- Holds the nozzle block at the end of a drone's spray lance; 60 a year.
- Datum: the lance's axis is x, measured from its pivot; y left, z up.
- Tube: 30 mm outside, 28 inside, ends at x 604, with a 4.1 mm cross hole along y at x 580.
- Nozzle block: 26 × 32 × 44 mm (x, y, z), rear face at x 642, z −30 to 14. Two M3 screws come through it from the front at y ±11.5, z −4.
- An elbow leaves the block's right side at z −18. A 16 mm cap on its top is turned by hand.
- 13 N of recoil toward the pivot at z −18; knocks of 15 N.
- A spring with almost no margin balances the lance, so weight here counts.
- Wet, with cleaning liquid.

Weight at 620 mm from the pivot is what the spring feels most, so the PA12 head is hollow. The chamber behind the nozzle block takes out about 33 cm³, worth some 0.2 N m at the pivot. Powder printing makes such a chamber in one piece; it opens into the tube's bore, where the loose powder comes out.

The lance points up to 70° down at work, so cleaning liquid that creeps in along the tube and past the bolt runs to the front of the chamber. Without a drain it gathers there, and 33 cm³ of it weighs as much as the nylon left out. So a 4 mm hole goes down through the chamber's 3 mm floor at x 630.5, y 0, where the liquid collects. Its edge stays 0.5 mm behind the front wall.

The tube enters 36 mm deep in a 30.3 mm bore, and an M4 bolt crosses it at x 580. The recoil presses the head onto the tube's end.

From a round neck the head widens to 60 × 34 mm. Its front wall is 9 mm thick, enough for two M3 brass inserts. Cheeks beside the block, 0.3 mm from it, back up the two screws against sideways knocks. The right cheek is cut away below for the elbow, and the top has a round recess for the cap. It also has a raised lid, grooves and flank pads.

The model, in build123d:

```python
"""Lance head."""

from math import radians, tan
from build123d import *

CLEAR = {3: 3.4, 4: 4.5}
INSERT_L = 6
LEAD_IN = 0.5
NYLON_FIT = 0.3
LANCE_D = 30
LANCE_END = 604
HEAD_BOLT = 580
HEAD_FROM, HEAD_BOX, HEAD_FACE, HEAD_TO, HEAD_W, HEAD_H = 568, 608, 642, 654, 60, 34
HEAD_LID, HEAD_ARC, HEAD_GROOVE, HEAD_PAD = 2.5, (55, 6), 20.5, (616, 638, 8, 2.5)
BLOCK, BLOCK_BOTTOM, BLOCK_PORT, BLOCK_SCREW = (26, 32, 44), -30, -18, (11.5, -4)
BLOCK_X, BLOCK_TOP = HEAD_FACE + BLOCK[0] / 2, BLOCK_BOTTOM + BLOCK[2]
FLUSH_D = 16
X, Y, Z = Vector(1, 0, 0), Vector(0, 1, 0), Vector(0, 0, 1)
UP = (Align.CENTER, Align.CENTER, Align.MIN)
CUT = Mode.SUBTRACT


def aim(at, direction):
    """A place whose z axis points in that direction."""
    return Plane(Vector(at), z_dir=Vector(direction)).location


def both(x, *rest):
    return [(x, *rest), (-x, *rest)]


def boss(spots, direction, d, height, mode=Mode.ADD):
    """Round bosses that rise from the spots in that direction."""
    with Locations(*[aim(p, direction) for p in spots]):
        Cylinder(d / 2, height, align=UP, mode=mode)


def hole(spots, direction, d, depth, lead=0, point=0):
    """Holes from the spots in that direction, with a lead-in chamfer and a drill point of that angle."""
    boss(spots, direction, d, depth, CUT)
    if lead:
        with Locations(*[aim(p, direction) for p in spots]):
            Cone(d / 2 + lead, d / 2, lead, align=UP, mode=CUT)
    if point:
        with Locations(*[aim(Vector(p) + Vector(direction) * depth, direction) for p in spots]):
            Cone(d / 2, 0, d / 2 / tan(radians(point / 2)), align=UP, mode=CUT)


def insert_seat(spots, direction, d, length=INSERT_L):
    hole(spots, direction, d + 1, length + 1.5)


def block(xs, ys, zs, mode=Mode.ADD, r=0):
    """A block between these coordinates, with upright corners of radius r."""
    with BuildSketch(Plane.XY.offset(min(zs))) as plan:
        with Locations((sum(xs) / 2, sum(ys) / 2)):
            sizes = abs(xs[1] - xs[0]), abs(ys[1] - ys[0])
            RectangleRounded(*sizes, r) if r else Rectangle(*sizes)
    extrude(plan.sketch, abs(zs[1] - zs[0]), dir=Z, mode=mode)


def outline(points, plane=Plane.XY, r=0):
    with BuildSketch(plane) as sketch:
        Polygon(*points, align=None)
        if r:
            fillet(sketch.vertices(), r)
    return sketch.sketch


def prism(points, plane, height, mode=Mode.ADD, r=0):
    extrude(outline(points, plane, r), height, dir=plane.z_dir, mode=mode)


def flat_holes(spots, d):
    with Locations(*spots):
        Circle(d / 2, mode=CUT)


def rounded_section(station, half_w, half_h, r):
    with BuildSketch(Plane.YZ.offset(station)) as sketch:
        RectangleRounded(2 * half_w, 2 * half_h, r)
    return sketch.sketch


w, h = HEAD_W / 2, HEAD_H / 2
with BuildPart() as part:
    boss([(HEAD_FROM, 0, 0)], X, 37, 16)
    loft([rounded_section(HEAD_FROM + 14, 18, 18, 17), rounded_section(HEAD_FROM + 26, 21, 18, 14), rounded_section(HEAD_BOX, w - 2, h - 0.2, 7)])
    with BuildSketch(Plane.YZ.offset(HEAD_BOX)) as box:
        Rectangle(HEAD_W, HEAD_H)
        chamfer(box.vertices(), 3)
    extrude(box.sketch, HEAD_TO - HEAD_BOX)
    # raised lid with a hollow rear edge and a groove along each side, and a pad on each flank
    with BuildSketch(Plane.XY.offset(h)) as lid:
        with Locations(((HEAD_BOX + HEAD_TO) / 2, 0)):
            RectangleRounded(HEAD_TO - HEAD_BOX, HEAD_W - 12, 2)
        flat_holes([(HEAD_BOX + HEAD_ARC[1] - HEAD_ARC[0], 0)], 2 * HEAD_ARC[0])
    extrude(lid.sketch, HEAD_LID)
    start, end, half, rise = HEAD_PAD
    for s in (1, -1):
        block((HEAD_BOX, HEAD_TO), (s * (HEAD_GROOVE - 0.75), s * (HEAD_GROOVE + 0.75)), (h + 1, h + HEAD_LID), CUT)
        prism([(start, s * w), (start + rise, s * (w + rise)), (end - rise, s * (w + rise)), (end, s * w)][::-s], Plane.XY.offset(-half), 2 * half)
    boss([(HEAD_BOLT, -19, 0)], Y, 10, 38)
    block((HEAD_FACE, HEAD_TO), (-BLOCK[1] / 2 - NYLON_FIT, BLOCK[1] / 2 + NYLON_FIT), (-h, BLOCK_TOP + NYLON_FIT), CUT)
    hole([(BLOCK_X, 0, BLOCK_TOP)], Z, FLUSH_D + 1.5, 10)
    block((HEAD_FACE + 4, HEAD_TO), (-w, 0), (-h, BLOCK_PORT + 10), CUT)
    hole([(HEAD_FROM, 0, 0)], X, LANCE_D + NYLON_FIT, LANCE_END - HEAD_FROM, LEAD_IN)
    hole([(LANCE_END, 0, 0)], X, LANCE_D - 4, 8)
    block((HEAD_BOX + 3, HEAD_FACE - 9), (3 - w, w - 3), (3 - h, h - 3), CUT, r=3)
    # drain through the chamber's floor, at its low end when the lance points down
    hole([(HEAD_FACE - 11.5, 0, -h)], Z, 4, 4)
    hole([(HEAD_BOLT, -19, 0)], Y, CLEAR[4], 38)
    insert_seat([(HEAD_FACE, y, z) for y, z in both(*BLOCK_SCREW)], -X, 3)

result = part.part
```
